A toothed belt 15 mm wide must not wander off its pulley, and the bearing beside that pulley needs a fixed place; one part on each side does both jobs. Measured outward from the pulley's side face, the bearing's inner ring begins at 10 mm and is 41 mm across. The hub is steel, 35.01 mm in diameter from that face outward, and the belt's back runs at a radius of 24.8 mm. Everything turns together at about 600 rpm and is slid into its housing through a 55 mm bore. Side forces are only those of a belt running slightly askew. Yearly quantity: 1,600.

Guide and spacer become one turned ring of 6061, exactly 10 mm long. The rim is 52 mm across: it stands 1.2 mm above the belt's back and still passes the 55 mm bore with 1.5 mm to spare all round. It is 2 mm thick, and its belt side falls away by 0.5 mm over the outer 2 mm, so a belt that arrives askew is led in and not shaved by an edge.

Behind the rim a sleeve of 40 mm reaches the bearing. It stays inside the 41 mm inner ring, so it cannot rub on the seal or the standing outer ring. The bore is 34.96 mm, 0.05 mm under the hub. The ring is warmed, pushed against the pulley and holds by its own shrinkage, without a screw or a groove. A lead-in of 0.5 mm helps it start.

CAD program (CadQuery, mm):

```python
"""Pulley flange."""

import cadquery as cq

LEAD_IN = 0.5
HUB_D = 35
HUB_PRESS = 0.01  # k5 under the bearings
FLANGE_D, FLANGE_T, FLANGE_SLEEVE_D, FLANGE_L = 52, 2, 40, 10
FLANGE_FLARE, FLANGE_SHRINK = 2, 0.05
FLANGE_BORE = HUB_D + HUB_PRESS - FLANGE_SHRINK

bore, rim, sleeve = FLANGE_BORE / 2, FLANGE_D / 2, FLANGE_SLEEVE_D / 2

# The (r, z) section of a turned piece.
result = (
    cq.Workplane("XZ")
    .polyline([
        (bore, LEAD_IN), (bore + LEAD_IN, 0), (rim - FLANGE_FLARE, 0), (rim, LEAD_IN), (rim, FLANGE_T), (sleeve, FLANGE_T),
        (sleeve, FLANGE_L), (bore, FLANGE_L)])
    .close()
    .revolve(360, (0, 0, 0), (0, 1, 0))
)
```
